- Protects the right half of a tank's front wall, and the floor at its foot, from a leaning abrasive waterjet.
- Datum: the inner corner of front wall and floor. From the tank's middle to the right side wall is 1160 mm.
- Jet: in work it leans up to 9° about a point no nearer than 123 mm to the wall, and up to 1061 mm above the floor.
- Side wall: its 6 mm lining has a foot that reaches 100 mm out and an inner bend 15 mm high.
- Floor: a gap plate begins 85 mm from the front wall and lies 6 mm above the floor. The bed's feet begin at 105 mm.
- Way in: from above. The front rim overhangs 45 mm, the first beam is 155 mm from the wall, and the side rims overhang 45 mm.
- Under water, with garnet.
- 60 a year, plus spares.

This is a wear part that must pass a narrow gap. I make it an angle of 6 mm S355 plate, laser-cut, bent once, left bare and laid in loose.

With its face 117 mm from the jet's tilt centre, the jet meets it at most 1061 - 117 / tan 9° = 322 mm above the floor. The upright side is 370 mm high.

Between rim and beam there are 110 mm, and the 104 mm foot goes through. It also reaches 19 mm under the gap plate and stops 1 mm before the bed's feet. At 6 mm thick, it lets the gap plate lie level.

The liner covers half the wall, 1153 mm. One piece across the tank would be 2306 mm long, and only 2230 mm is free between the side rims. A half weighs about 25 kg.

At the right end, foot and upright are cut away to 21 mm above the floor. That clears the side lining's foot and its bend.

The model, in CadQuery:

```python
"""Right front liner."""

import cadquery as cq

TANK_W = 2330
WALL_T = 5
STAND_FOOT_T = 6
LINER_T = STAND_FOOT_T
LINER_BEND = 9
SIDE_LINER = (100, 170)
FRONT_LINER = (104, 370)

wall = TANK_W / 2 - WALL_T - 1
foot, high = FRONT_LINER
bend = LINER_BEND + LINER_T

# The section of the bent sheet, (y, z) along X
liner = (
    cq.Workplane("YZ")
    .moveTo(0, high)
    .lineTo(0, bend)
    .tangentArcPoint((bend, 0), relative=False)
    .lineTo(foot, 0)
    .lineTo(foot, LINER_T)
    .lineTo(bend, LINER_T)
    .tangentArcPoint((LINER_T, bend), relative=False)
    .lineTo(LINER_T, high)
    .close()
    .extrude(wall - LINER_T)
)

# Room for the foot of the side liner
pocket = (
    cq.Workplane("XY", origin=(wall - SIDE_LINER[0], 0, 0))
    .box(SIDE_LINER[0], foot, 2 * LINER_T + LINER_BEND, centered=False)
)

result = liner.cut(pocket)
```
